Background: an electric motor drives a spindle 625 mm above it by belt. The motor has to slide up and down to tension that belt, and this piece carries it. Datum: the motor's axis, and the face of the upright support plate.

- Motor: IEC 80 B14, 14 kg. Spigot 80 mm across and 3 mm high, four M6 threads on a 100 mm circle at 45°.
- Support: 12 mm steel with four upright slots, 9 mm wide, at 126 mm across and 150 mm high. They allow 8 mm of travel each way. The belt side is the only side with access to them.
- The piece slides flat on the support.
- An M8 adjusting screw points down at it, 19 mm out from the support. At mid-travel its tip is 100 mm above the axis.
- Belt pull: up to 420 N upward.
- 24 needed a year.

I need a flat slide with a ledge for the adjusting screw, which is one plate with one bend. It is laser-cut from 6 mm S235, 160 mm wide and 200 mm high, with a 30 mm flange along the top.

The flange's upper face lies 100 mm above the axis, where the screw's tip meets it. The 420 N act 16 mm from the plate's middle: 6.7 Nm on 160 × 6² / 6 = 960 mm³, about 7 MPa.

An 80.3 mm hole centres the motor's spigot. The motor's four screws come from behind and are countersunk, since that face has to slide on the support. The four clamping holes at 126 by 150 mm are tapped M6. The screws can then be tightened from the belt side, with no nuts to hold behind the motor. Six millimetres give these threads one full diameter.

Without these eight screw holes, the plate could be fixed neither to the motor nor to the support. The motor's four are 6.6 mm wide, on the 100 mm circle at 45°, and countersunk at 90° to 13.4 mm on the sliding face. The program draws the four M6 threads at their full 6 mm; they are cut at 5 mm and tapped.

CAD program (CadQuery, mm):

```python
"""Motor plate. It takes the IEC 80 B14 spigot, and the jack screw bears on its flange."""

import cadquery as cq

MOTOR_PLATE = (160, 200, 6, 30)

w, h, t, depth = MOTOR_PLATE

# the sheet and its flange, bent up with an inner radius of t
part = (
    cq.Workplane("YZ")
    .moveTo(-h / 2, 0)
    .lineTo(h / 2 - 2 * t, 0)
    .tangentArcPoint((2 * t, 2 * t))
    .lineTo(h / 2, depth)
    .lineTo(h / 2 - t, depth)
    .lineTo(h / 2 - t, 2 * t)
    .tangentArcPoint((-t, -t))
    .lineTo(-h / 2, t)
    .close()
    .extrude(w / 2, both=True)
    .edges("|Z and <Y")
    .fillet(10)
)

# these holes start at the sliding face, z = 0
part = (
    part.faces("<Z")
    .workplane(origin=(0, 0, 0))
    .polarArray(50, 45, 360, 4)
    .cskHole(6.6, 2 * 1.12 * 6, 90)  # for the motor's screws
)
part = (
    part.faces("<Z")
    .workplane(origin=(0, 0, 0))
    .rarray(126, 150, 2, 2)
    .hole(6)  # M6 for the clamping screws, drawn at full diameter: cut at 5 and tap
)
part = part.faces("<Z").workplane(origin=(0, 0, 0)).hole(80.3)

result = part
```
